- Cuts grass on the disc of a robot mower; three to a disc, 60,000 a year plus spares.
- Swings freely on a shoulder screw 85 mm from the disc's axis. Shoulder 5.6 mm across; 1 mm between the screw's head (10 mm across) and the disc.
- Cutting circle: 220 mm. The disc ends at radius 93, and a guard begins at radius 113.
- 4,100 rpm, always the same way round.
- Must give way to stones and carry little energy.
- Wet grass and soil; the owner changes it, and should get long use from each one.

Little energy means little mass: a strip 35 x 18 x 0.6 mm weighs 2.6 g once holed and ground. At 4,100 rpm it pulls with 0.0026 x 0.092 x 429² = 44 N. That is about 7 MPa beside the hole and 13 MPa of bearing pressure on the shoulder, so 0.6 mm is plenty.

The 6 mm hole swings easily on the 5.6 mm shoulder, and the thickness leaves 0.4 mm of play under the disc. From the hole's middle the blade reaches 24.6 mm, which puts its corners on the 220 mm circle and over 3 mm clear of the guard while it points straight out. Swung by 19°, it brings one corner out to radius 111, still about 2 mm clear.

Both long edges are ground at 20° to a land of 0.05 mm. Only the leading one cuts; turned over, the blade offers the other and lasts twice as long.

Stainless 420 can be blanked soft and then hardened, to about 52 HRC, so it holds an edge in wet grass. Grinding comes last. The corners have a 1 mm radius.

CAD program (build123d, mm):

```python
"""Blade. About its pivot, with both long edges ground."""

import math
from build123d import *

DRAFT = 1
SWATH = 220
PIVOT_R = 85
BLADE_L, BLADE_W, BLADE_T, BLADE_HOLE, BLADE_BEVEL, BLADE_LAND, BLADE_CORNER = 35, 18, 0.6, 6, 20, 0.05, 1
BLADE_REACH = math.sqrt((SWATH / 2) ** 2 - (BLADE_W / 2) ** 2) - PIVOT_R


def lean(height, angle=DRAFT):
    return abs(height) * math.tan(math.radians(angle))


bevel = (BLADE_T - BLADE_LAND) / lean(1, BLADE_BEVEL)
with BuildPart() as blade:
    with BuildSketch():
        with Locations((BLADE_REACH - BLADE_L / 2, 0)):
            RectangleRounded(BLADE_L, BLADE_W, BLADE_CORNER)
        Circle(BLADE_HOLE / 2, mode=Mode.SUBTRACT)
    extrude(amount=BLADE_T)
    with BuildSketch(Plane.YZ):
        Polygon((-BLADE_W / 2, 0), (BLADE_W / 2, 0), (BLADE_W / 2, BLADE_LAND), (BLADE_W / 2 - bevel, BLADE_T), (bevel - BLADE_W / 2, BLADE_T), (-BLADE_W / 2, BLADE_LAND), align=None)
    extrude(amount=BLADE_L, both=True, mode=Mode.INTERSECT)

result = blade.part
```
